- Carries a small laser sensor that looks straight down at a moving target.
- Datum: the front left edge of a sheet-metal column; "out" is away from its left wall, "forward" is ahead of its front. Heights count from the sensor's underside.
- Sensor: 28 x 20 mm, 50 g, centred 16 out and 18 forward; two M3 screws from below, at 6 and 26 out. Its beam leaves 16 out and 13 forward.
- Wall: two M4 nuts, 17 and 39 mm behind the datum, 15 mm down.
- The target rises to 20 mm below the sensor. Its upright leg passes 3 mm inward of the wall's plane, ahead of the column.
- A guard surrounds it: 45 mm out, 36 forward, 56 back.
- Indoors; 200 a year.

With 50 g to hold, stiffness and clearance matter more than strength. A single angle in 2 mm DC01 does it: a level shelf reaching 33 mm out, and a 22 mm leg down the wall with two 4.5 mm holes.

The sensor stands ahead of the column, where there is no wall to screw to. So the shelf runs on forward as a flat tongue, 32 mm past the column's front. The tongue's inner edge stops 1 mm outside the wall's plane, which leaves 4 mm to the target's leg as it passes. A notch where the tongue meets the bend keeps the sheet from tearing.

An 8 mm hole lets the beam through, between two 3.4 mm holes for the sensor's screws. It is cut by laser, bent once, tumbled and powder coated.

The part in FreeCAD (millimetres):

```python
"""Sensor shelf.

Out is -X, forward is -Y and up is +Z. The origin lies on the wall's outer face, 6 behind the column's front and 2 below the sensor's underside.
The constants are places in the whole stand, where the column's front left edge is at x 36, y 370 and the sensor's underside at z 782.
"""

import math

import FreeCAD as App
import Part
from FreeCAD import Vector

THIN, RELIEF = 2, 3  # the sheet, and half the width of the slot beside the bend
BEND_R = 2  # inside
CLEAR = {3: 3.4, 4: 4.5}
COLUMN_X = 36
SENSOR_AT = (20, 352)
SENSOR_HOLES, LENS_BACK = 20, 5
SHELF_X, SHELF_Y, SHELF_Z, SHELF_LEG = 3, (338, 376, 420), 780, 22
SHELF_SCREWS = [(y, SHELF_Z - 13) for y in (387, 409)]

reach, front = COLUMN_X - SHELF_X, SHELF_Y[1] - SHELF_Y[0]


def bend(radius):
    """Quarter arc of the bend, from the flat to the leg."""
    x, z = -THIN - BEND_R, -BEND_R
    d = radius * math.sqrt(0.5)
    return Part.Arc(
        Vector(x, 0, z + radius), Vector(x + d, 0, z + d), Vector(x + radius, 0, z)
    ).toShape()


# The bent sheet
outer = Part.makePolygon([
    Vector(-THIN - BEND_R, 0, 0),
    Vector(-reach, 0, 0),
    Vector(-reach, 0, THIN),
    Vector(-THIN - BEND_R, 0, THIN),
])
leg = Part.makePolygon([
    Vector(0, 0, -BEND_R),
    Vector(0, 0, -SHELF_LEG),
    Vector(-THIN, 0, -SHELF_LEG),
    Vector(-THIN, 0, -BEND_R),
])
profile = Part.Wire(outer.Edges + [bend(BEND_R + THIN)] + leg.Edges + [bend(BEND_R)])
shelf = Part.Face(profile).extrude(Vector(0, SHELF_Y[2] - SHELF_Y[1], 0))

# The flat front, with the relief slot beside the bend
corner = Vector(-reach, -front, 0)
shelf = shelf.multiFuse([
    Part.makeBox(reach - BEND_R - THIN, front, THIN, corner),
    Part.makeBox(reach - 1, front - 2 * RELIEF, THIN, corner),
]).removeSplitter()

# Lens and sensor screw holes
x, y = SENSOR_AT[0] - COLUMN_X, SENSOR_AT[1] - SHELF_Y[1]
holes = [Part.makeCylinder(8 / 2, THIN + 2, Vector(x, y + LENS_BACK, -1))]
for hole_x in (x - SENSOR_HOLES / 2, x + SENSOR_HOLES / 2):
    holes.append(Part.makeCylinder(CLEAR[3] / 2, THIN + 2, Vector(hole_x, y, -1)))

# Screw holes in the leg
for y, z in SHELF_SCREWS:
    holes.append(
        Part.makeCylinder(
            CLEAR[4] / 2,
            THIN + 2,
            Vector(-THIN - 1, y - SHELF_Y[1], z - SHELF_Z),
            Vector(1, 0, 0),
        )
    )

result = shelf.cut(holes)
Part.show(result)
```
